When the mower is moved or parked, its blades must be covered. This guard covers the left part of a cutter bar, from a joint near the middle (x = 0) out to the knife's end at x = 1441 in mid-stroke. The knives can stop up to 20.5 mm to either side of that. Distances ahead are from the bar's front edge, heights from the ground.

The blade tips stand 81 mm ahead, at a height of 37 to 43 mm. Below them, fixed rests reach 51 mm ahead, with their underside at 24. Above, fixed guides have their top at 58 where they are 22 mm ahead, and slope down forward. Spring arms between them stay just under 57.2 there and also fall forward.

Tension springs come over from the bar and hook into the guard from above, 55 mm ahead, at x = 214 and 1184. The operator fits it by hand, without tools, in sun and frost. It should be seen from afar and must not blunt the blades. We need 150 a year.

The section is the same along its whole length, so an extruded profile suits it, sawn to 1466 mm. A knife that stops at the outer end of its stroke reaches x = 1461.5, so the guard covers it with 4.5 mm to spare. A guard of 1444 mm, which just covers the knife in mid-stroke, would leave 17.5 mm of sharp blade bare there. PVC is light, doesn't hurt a cutting edge and can be coloured right through; I choose red.

The wall is 2 mm. The profile is a channel open to the rear, with its front wall 111 mm ahead, so the blade tips keep 30 mm of air. The lower flange runs under the rests at height 24. The upper one slopes back to just under 58 at its rear edge, where it sits on the guides and passes over the spring arms with about 0.8 mm to spare. The guard therefore grips the fixed noses and never rests on the blades.

Each spring hooks into a 4.5 mm hole in the upper flange, drilled in a jig. A spare pair of holes lies 90 mm beside each.

The part in build123d (millimetres):

```python
"""Knife guard left.

x runs from the joint to the knife's end, y to the rear, z up from the ground; the bar's front edge lies at y = -825.
GUARD_X and GUARD_HOOKS count x from a place 204 mm outboard of the joint.
"""

import math
from build123d import *

CUT_Z = 40
SECTION_T = 3
BAR_T = 12
BAR_TOP = CUT_Z + SECTION_T
BAR_BOTTOM = BAR_TOP - BAR_T
GUIDE_TOP = 64
REST_T = 7
GUARD_X, GUARD_T = (-1665, -205, 1262), 2  # the ends cover the knives wherever they stop in their stroke
GUARD_HALVES = {"left": (GUARD_X[1] + 1, GUARD_X[2]), "right": GUARD_X[:2]}
GUARD_HOOKS, GUARD_HOOK_Y, GUARD_SPARE = (-1420, -440, 10, 980), -880, 90  # beside each hook's hole lies a spare pair
CUT = Mode.SUBTRACT
Z = Vector(0, 0, 1)


def level(z):
    """Sketch plane with the coordinates (x, y); it builds upward."""
    return Plane.XY.offset(z)


def side(x):
    """Sketch plane with the coordinates (y, z); it builds toward +x."""
    return Plane.YZ.offset(x)


def outline(corners):
    """Sketch through corners (u, v) or (u, v, radius)."""
    with BuildSketch() as sketch:
        Polygon(*[p[:2] for p in corners], align=None)
        for p in corners:
            if len(p) > 2 and p[2]:
                fillet(sketch.vertices().sort_by_distance((*p[:2], 0))[0], p[2])
    return sketch.sketch


def slab(plane, corners, thickness, mode=Mode.ADD):
    """Extrudes an outline from the plane."""
    extrude(plane * outline(corners), abs(thickness), dir=plane.z_dir * math.copysign(1, thickness), mode=mode)


def boss(plane, centres, diameter, height, mode=Mode.ADD):
    """Extrudes circles from the plane."""
    with BuildSketch() as sketch, Locations(*centres):
        Circle(diameter / 2)
    extrude(plane * sketch.sketch, abs(height), dir=plane.z_dir * math.copysign(1, height), mode=mode)


def holes(plane, centres, diameter, depth):
    boss(plane, centres, diameter, depth, CUT)


def folded(points, t, r):
    """Section of bent sheet: points run along one face, the metal lies on their left, r is the inside radius."""
    p = [Vector(*q) for q in points]
    normals = [Z.cross(b - a).normalized() for a, b in zip(p, p[1:])]
    near, far = [], []
    for k, q in enumerate(p):
        a, b = normals[max(k - 1, 0)], normals[min(k, len(normals) - 1)]
        turn = a.cross(b).Z
        inner, outer = (r, r + t) if abs(turn) > 1e-9 else (0, 0)
        other = q + (a + b) * (t / (1 + a.dot(b)))
        near.append((q.X, q.Y, outer if turn > 0 else inner))
        far.append((other.X, other.Y, inner if turn > 0 else outer))
    return near + far[::-1]


GUARD_PROFILE = folded([(-854, BAR_BOTTOM - REST_T), (-936, BAR_BOTTOM - REST_T), (-936, 42), (-900, 60), (-847, 57.95)], GUARD_T, 3)


def guard_holes(start, end):
    places = [p for x in GUARD_HOOKS for p in [(x, GUARD_HOOK_Y), (x + GUARD_SPARE, GUARD_HOOK_Y + 8), (x + GUARD_SPARE, GUARD_HOOK_Y + 20)]]
    return [(x - start, y) for x, y in places if start < x < end]


def guard_half(start, end):
    """An extruded profile that pinches the noses of the guides and rests."""
    with BuildPart() as guard:
        slab(side(0), GUARD_PROFILE, end - start)
        holes(level(GUIDE_TOP), guard_holes(start, end), 4.5, -10)
    return guard.part


result = guard_half(*GUARD_HALVES['left'])
```
